- Last gear and output shaft of a servo; 50,000 a year.
- Heights from the wheel's underside, on its axis.
- Bearings: 5 x 11 x 3 from -6.6; 6 x 10 x 2.5 from 7.2. A 6 x 1 O-ring seals above, to 10.95.
- Driving pinion at 10.75: 10 teeth, module 0.5, 25 degrees, shift +0.25, from 0 to 4.8. Ratio 3.3:1.
- Same axis as the pinion: a wheel 14.6 across from 4.8 to 7.0, another 15.36 across from -2.9 to -2.1, and a small pinion 4.44 across that ends at -0.1.
- Arm: standard 25-tooth spline, 5.94 over the tips, hub from 13.9, held by an M3 x 6 screw.
- Sensor blade 1.5 x 3, tip at -4.1, to turn without play; its housing ends at -7.2.
- A 2 x 6 stop pin stands at radius 5.7, top at 6.8. At mid-travel it is opposite the driving pinion; it turns 93 degrees each way, to fixed stops.
- 1.55 N m, with a 119 N side pull at 18.3.
- Light weight matters. Grease.

Wheel and shaft are one piece, so no joint can slip under 1.55 N m. The weakest section of the shaft is the 5.2 mm undercut below the spline, bored for the M3 thread. There 119 N x 6.9 mm gives 67 MPa in bending, with 63 MPa of shear. 7075-T6 takes that at a third of steel's weight.

The ratio calls for 33 teeth, 4.5 mm wide, cut 0.05 mm thin for hard anodising. Above the wheel the hub is 6.5 mm, because the neighbouring wheel passes 3.45 mm from the axis. The lower tooth ends are chamfered 0.5 mm to clear the small pinion.

Journals of 4.99 and 5.99 mm slide into the bearings. Their shoulders touch the inner rings only and leave 0.1 mm of float. A 1.48 mm slot in the foot grips the sensor's blade. The stop pin's hole is 1.98 mm, for a press fit. Both journals are turned in one holding, and the fine spline is rolled up to the undercut, before the M3 hole is drilled.

The part in CadQuery (millimetres):

```python
"""Output gear. The height constants are measured from the servo's base, 25.6 below the wheel's underside; the part is built from the underside."""

import math
import cadquery as cq


class Gear:
    def __init__(self, module, teeth, pressure, shift, backlash):
        self.module, self.teeth, self.pressure, self.shift, self.backlash = module, teeth, pressure, shift, backlash


WHEEL_4 = Gear(0.5, 33, 25, -0.25, 0.05)  # cut thinner for its hard anodising; the play at pins and bearings takes up the moulded centres' scatter
FACE_4 = 4.5
WHEEL_4_Z = 25.6
EDGE, BORE_EDGE = 0.15, 0.08  # chamfers of the small turned pieces
WHEEL_END = 0.5
LOWER_BEARING = (5, 11, 3)
UPPER_BEARING_Z, LOWER_BEARING_Z, SHAFT_FOOT = 32.8, 19, 19.2
JOURNAL_D, LOWER_JOURNAL_D, END_FLOAT = 5.99, 4.99, 0.1
HUB_D = 6.5
NECK_D = 5.6
NECK_Z = LOWER_BEARING_Z + LOWER_BEARING[2] + END_FLOAT
SPLINE, SPLINE_D, SPLINE_ROOT = Gear(0.226, 25, 40, 0, 0), 5.94, 5.36  # the standard 25T servo spline, a V serration
SPLINE_Z, SHAFT_TOP, SPLINE_END = 37.3, 43, 0.35
UNDERCUT_D, UNDERCUT_W = 5.2, 0.5  # run-out below the spline
THREAD_D, THREAD_L, TAP_DRILL, TAP_DRILL_L = 3, 6, 2.5, 7.5
KEY_W, KEY_L, KEY_DEPTH = 1.48, 4.2, 2.6  # the slot grips the potentiometer's plastic blade by 0.02
STOP_R = 5.7
STOP_SEAT = 1.98


def tip_d(gear):
    return gear.module * (gear.teeth + 2 + 2 * gear.shift)


def root_d(gear):
    return gear.module * (gear.teeth - 2.5 + 2 * gear.shift)


def polar(radius, degrees):
    return radius * math.cos(math.radians(degrees)), radius * math.sin(math.radians(degrees))


def half_tooth(gear, radius):
    """Half the angle that an involute tooth takes up at a radius, in degrees."""
    pressure, pitch_r = math.radians(gear.pressure), gear.module * gear.teeth / 2
    thickness = gear.module * (math.pi / 2 + 2 * gear.shift * math.tan(pressure)) - gear.backlash
    roll = math.acos(min(pitch_r * math.cos(pressure) / radius, 1))
    return math.degrees(thickness / 2 / pitch_r + math.tan(pressure) - pressure - math.tan(roll) + roll)


def toothed(gear, z=0, outer=None, inner=None):
    """A gear's outline at height z, with a tooth on +x; outer and inner cut its teeth short."""
    tip, root, pitch = (outer or tip_d(gear)) / 2, (inner or root_d(gear)) / 2, 360 / gear.teeth
    flank = [(r, half_tooth(gear, r)) for r in (root + (tip - root) * k / 4 for k in range(5))]
    root_a = flank[0][1]
    outline = cq.Workplane("XY", origin=(0, 0, z)).moveTo(*polar(root, -root_a))
    for k in range(gear.teeth):
        middle = k * pitch
        outline = (
            outline.spline([polar(r, middle - a) for r, a in flank[1:]], includeCurrent=True)
            .threePointArc(polar(tip, middle), polar(tip, middle + flank[-1][1]))
            .spline([polar(r, middle + a) for r, a in flank[-2::-1]], includeCurrent=True)
            .threePointArc(polar(root, middle + pitch / 2), polar(root, middle + pitch - root_a))
        )
    return outline.close()


def turned(*points):
    """A closed outline in the XZ plane, revolved about Z."""
    return cq.Workplane("XZ").polyline(points).close().revolve(360, (0, 0, 0), (0, 1, 0))


def tooth_ends(d, z, size):
    """What a chamfer takes off teeth of diameter d at height z; a negative size is for their upper end."""
    return turned((d / 2 - abs(size), z), (d / 2 + abs(size), z), (d / 2 + abs(size), z + 2 * size))


def make_output_gear():
    """Wheel, both journals and splined shaft in one; its origin is the wheel's underside."""
    foot, neck, shoulder, spline, top = (z - WHEEL_4_Z for z in (SHAFT_FOOT, NECK_Z, UPPER_BEARING_Z, SPLINE_Z, SHAFT_TOP))
    lower_r, journal_r = LOWER_JOURNAL_D / 2, JOURNAL_D / 2
    wheel = toothed(WHEEL_4).extrude(FACE_4).cut(tooth_ends(tip_d(WHEEL_4), 0, WHEEL_END))
    shaft = turned(
        (0, foot), (lower_r - EDGE, foot), (lower_r, foot + EDGE), (lower_r, neck), (NECK_D / 2, neck), (NECK_D / 2, FACE_4), (HUB_D / 2, FACE_4),
        (HUB_D / 2, shoulder), (journal_r, shoulder), (journal_r, spline - UNDERCUT_W - 0.1), (journal_r - 0.1, spline - UNDERCUT_W),
        (UNDERCUT_D / 2, spline - UNDERCUT_W), (UNDERCUT_D / 2, spline), (0, spline),
    )
    serration = toothed(SPLINE, spline, SPLINE_D, SPLINE_ROOT).extrude(top - spline).cut(tooth_ends(SPLINE_D, top, -SPLINE_END))
    # Slot for the potentiometer, stop pin's hole and the horn's thread
    base = cq.Workplane("XY", origin=(0, 0, foot))
    slot = base.slot2D(KEY_L, KEY_W).extrude(KEY_DEPTH)
    slot_edge = cq.Workplane("XY", origin=(0, 0, foot)).slot2D(KEY_L + 2 * BORE_EDGE, KEY_W + 2 * BORE_EDGE).extrude(BORE_EDGE, taper=45)
    stop_hole = cq.Workplane("XY").center(STOP_R, 0).circle(STOP_SEAT / 2).extrude(FACE_4)
    return (
        wheel.union(shaft)
        .union(serration)
        .cut(slot)
        .cut(slot_edge)
        .cut(stop_hole)
        .faces(">Z")
        .workplane(origin=(0, 0, top))
        .cboreHole(TAP_DRILL, THREAD_D, THREAD_L, TAP_DRILL_L)
    )


result = make_output_gear()
```
